A toy robot's hollow head is made of two identical pieces, the second turned 180° about the X axis and joined permanently to the first in the plane y = 0; design that piece, 200,000 a year, for moulds that have no unscrewing cores. From the head's centre, the front face lies at y = -12 mm and has 13.8 mm holes at x = -25, 0 and 25 mm, z = ±12.5 mm; the sides have the same holes at z = ±12.5 mm on the joint plane; and the top and underside take bolts at x = -25, 0 and 25 mm on that plane, with a right-handed thread 13 mm outside, 11 mm at the root and 3 mm pitch, reaching 7.7 to 11.7 mm in. Each bolt pulls with 70 N, a child leans on the top with 50 N, and the head may be at most 76 mm wide and 52 mm high.

The joint plane runs through the axes of all six threads, so each piece needs only half of every thread, and these draw straight out with the core of a two-plate mould. I use ABS, which welds ultrasonically. Each half thread is a ridge over 140°, which keeps clear of the joint line. One turn climbs almost 3 mm and the ridge has its own width, so the pads round the threads are 4.5 mm thick against 2 mm for the walls.

An energy director 0.7 mm wide and 0.5 mm high stands in a shallow channel on half of the rim and meets the plain half of the twin. It stops 0.7 mm short of each hole, so that no melt runs into a thread. Two posts of 2.8 mm enter two sockets with 0.25 mm of play and line the halves up. Ribs 1.1 mm thick and 6 mm high stiffen the front wall.

CAD program (CadQuery, mm):

```python
"""Head half. The front half, y from -12 to 0. A second one, turned about X, is welded to it; each carries half of six threads."""

from math import radians, tan
import cadquery as cq

GRID = 25
HOLE_D = 13.8
WALL = 2
DRAFT = 0.6
LEAD_IN = 0.4  # chamfer of tips and mouths
NOTCH_R = 0.5  # inside corners
LEAD = 3
CREST_W = 0.7
FLANK = 0.4  # slope of each flank
RIDGE_SINK = 0.25  # the ridge's foot lies this far within its shank or bore
BORE_D = 13.5  # inside threads are one turn of ridge in a plain bore, which bears 500 N
BORE_CREST_D = 11.4
BLOCK_OVER = 0.6
BLOCK_DEPTH = 24
BLOCK_EDGE_R = 2
ROOM_R = 0.8
STEP_D, STEP_DEEP = 15.4, 0.6
HEAD_W = 3 * GRID + BLOCK_OVER
HEAD_H = 2 * (GRID + BLOCK_OVER)
PAD_W, PAD_T = 16.5, 4.5  # round each threaded hole
HEAD_THREAD_DEEP = 2.3  # from the face to the middle of the ridge
HEAD_RIDGE = 140  # degrees in each half
RIB_T, RIB_H = 1.1, 6
POST_D, POST_PROUD, POST_PLAY, POST_BOSS_D = 2.8, 3, 0.25, 5.4
DIRECTOR_W, DIRECTOR_H = 0.7, 0.5  # the energy director of the ultrasonic weld, 70 degrees at its tip
TRAP_W, TRAP_DEEP = 1.2, 0.15  # the channel in which it stands, and which its melt fills
DIRECTOR_SHORT = 0.7  # it ends this far from each hole, so that no melt runs into a thread


def lean(length, angle=DRAFT):
    return length * tan(radians(angle))


def turned(*corners):
    """A round body about Y; corners are (radius, y)."""
    return cq.Workplane("XY").polyline(corners).close().revolve(360, (0, 0, 0), (0, 1, 0))


def ridge(foot_d, crest_d, angle):
    """A length of thread ridge that starts on +X at z = 0."""
    crest = crest_d / 2
    foot = foot_d / 2 + (RIDGE_SINK if foot_d > crest_d else -RIDGE_SINK)
    half = CREST_W / 2 + FLANK * abs(foot - crest)
    path = cq.Workplane(obj=cq.Wire.makeHelix(LEAD, LEAD * angle / 360, foot))
    return (
        cq.Workplane("XZ")
        .polyline([(foot, -half), (crest, -CREST_W / 2), (crest, CREST_W / 2), (foot, half)])
        .close()
        .sweep(path, isFrenet=True)
    )


def along_thread(body, angle):
    return body.rotate((0, 0, 0), (0, 0, 1), angle).translate((0, 0, LEAD * angle / 360))


HEAD_COLUMNS = (-GRID, 0, GRID)
HEAD_ROWS = (-GRID / 2, GRID / 2)
HEAD_THREAD_Z = HEAD_H / 2 - HEAD_THREAD_DEEP


def weld_runs():
    """The straight runs of the energy director, each from (x, z) to (x, z). They lie in the upper half of the rim, and so meet the plain half of the other's."""
    side, top = (HEAD_W - WALL) / 2, (HEAD_H - WALL) / 2
    bore, hole, corner = BORE_D / 2 + DIRECTOR_SHORT, HOLE_D / 2 + DIRECTOR_SHORT, TRAP_W
    runs = [((bore, top), (GRID - bore, top)), ((GRID + bore, top), (side - corner / 2, top)),
            ((side, top - corner), (side, GRID / 2 + hole)), ((side, GRID / 2 - hole), (side, corner / 4))]
    return [[(way * x, z) for x, z in run] for run in runs for way in (-1, 1)]


deep = BLOCK_DEPTH / 2
floor = cq.Workplane("ZX", origin=(0, WALL - deep, 0))  # local coordinates are (z, x)

outline = cq.Sketch().rect(HEAD_W, HEAD_H).vertices().fillet(BLOCK_EDGE_R)
part = (
    cq.Workplane("XZ")
    .placeSketch(outline)
    .extrude(deep, taper=DRAFT)
    .faces("<Y")
    .edges()
    .fillet(BLOCK_EDGE_R - 0.3)
)

room = (
    cq.Sketch()
    .rect(HEAD_W - 2 * WALL, HEAD_H - 2 * WALL)
    .push([(x, side * HEAD_H / 2) for x in HEAD_COLUMNS for side in (-1, 1)])
    .rect(PAD_W, 2 * PAD_T, mode="s")
    .reset()
    .vertices()
    .fillet(ROOM_R)
)
hollow = (
    cq.Workplane("XZ")
    .placeSketch(room)
    .extrude(deep - WALL, taper=DRAFT)
    .faces("<Y")
    .edges()
    .fillet(NOTCH_R)
)
part = part.cut(hollow)

long_rib = floor.rect(RIB_T, HEAD_W - WALL).extrude(RIB_H, taper=DRAFT)
cross_ribs = floor.rarray(1, GRID, 1, 2).rect(HEAD_H - WALL, RIB_T).extrude(RIB_H, taper=DRAFT)
part = part.union(long_rib.union(cross_ribs))

posts = [(x, GRID / 2) for x in HEAD_ROWS]
sockets = [(x, -GRID / 2) for x in HEAD_ROWS]
tip_r = POST_D / 2 - lean(POST_PROUD)
post = turned(
    (0, WALL - deep),
    (POST_D / 2 + lean(deep - WALL), WALL - deep),
    (tip_r + lean(LEAD_IN), POST_PROUD - LEAD_IN),
    (tip_r - LEAD_IN, POST_PROUD),
    (0, POST_PROUD),
)
boss = turned(
    (0, WALL - deep),
    (POST_BOSS_D / 2 + lean(deep - WALL), WALL - deep),
    (POST_BOSS_D / 2, 0),
    (0, 0),
)
socket = turned(
    (0, WALL - deep),
    ((POST_D + POST_PLAY) / 2 - lean(deep - WALL), WALL - deep),
    ((POST_D + POST_PLAY) / 2, 0),
    (0, 0),
)
for x, z in posts:
    part = part.union(post.translate((x, 0, z)))
for x, z in sockets:
    part = part.union(boss.translate((x, 0, z))).cut(socket.translate((x, 0, z)))

part = (
    part.faces("<Y")
    .workplane(origin=(0, -deep, 0))
    .rarray(GRID, GRID, 3, 2)
    .cboreHole(HOLE_D, STEP_D, STEP_DEEP, WALL)
)
for side in (-1, 1):
    part = part.cut(
        cq.Workplane("YZ", origin=(side * HEAD_W / 2, 0, 0))
        .pushPoints([(0, z) for z in HEAD_ROWS])
        .circle(HOLE_D / 2)
        .extrude(1.5 * WALL, both=True)
    )

thread = along_thread(ridge(BORE_D, BORE_CREST_D, HEAD_RIDGE), -90 - HEAD_RIDGE / 2)
for x in HEAD_COLUMNS:
    for z in (-HEAD_THREAD_Z, HEAD_THREAD_Z):
        part = part.cut(cq.Workplane("XY", origin=(x, 0, z)).cylinder(2 * PAD_T, BORE_D / 2))
        part = part.union(thread.translate((x, 0, z)))

# The director is drawn as moulded. It melts down into its channel until the rims meet, so the threads keep their size
for (x0, z0), (x1, z1) in weld_runs():
    run = cq.Vector(x1 - x0, 0, z1 - z0)
    across = cq.Plane(origin=(x0, 0, z0), xDir=cq.Vector(0, 1, 0).cross(run), normal=run)
    channel = (
        cq.Workplane(across)
        .polyline([(-TRAP_W / 2, 0), (-TRAP_W / 2, -TRAP_DEEP), (TRAP_W / 2, -TRAP_DEEP), (TRAP_W / 2, 0)])
        .close()
        .extrude(run.Length)
    )
    director = (
        cq.Workplane(across)
        .polyline([(-DIRECTOR_W / 2, -TRAP_DEEP), (DIRECTOR_W / 2, -TRAP_DEEP), (0, DIRECTOR_H - TRAP_DEEP)])
        .close()
        .extrude(run.Length)
    )
    part = part.cut(channel).union(director)

result = part
```
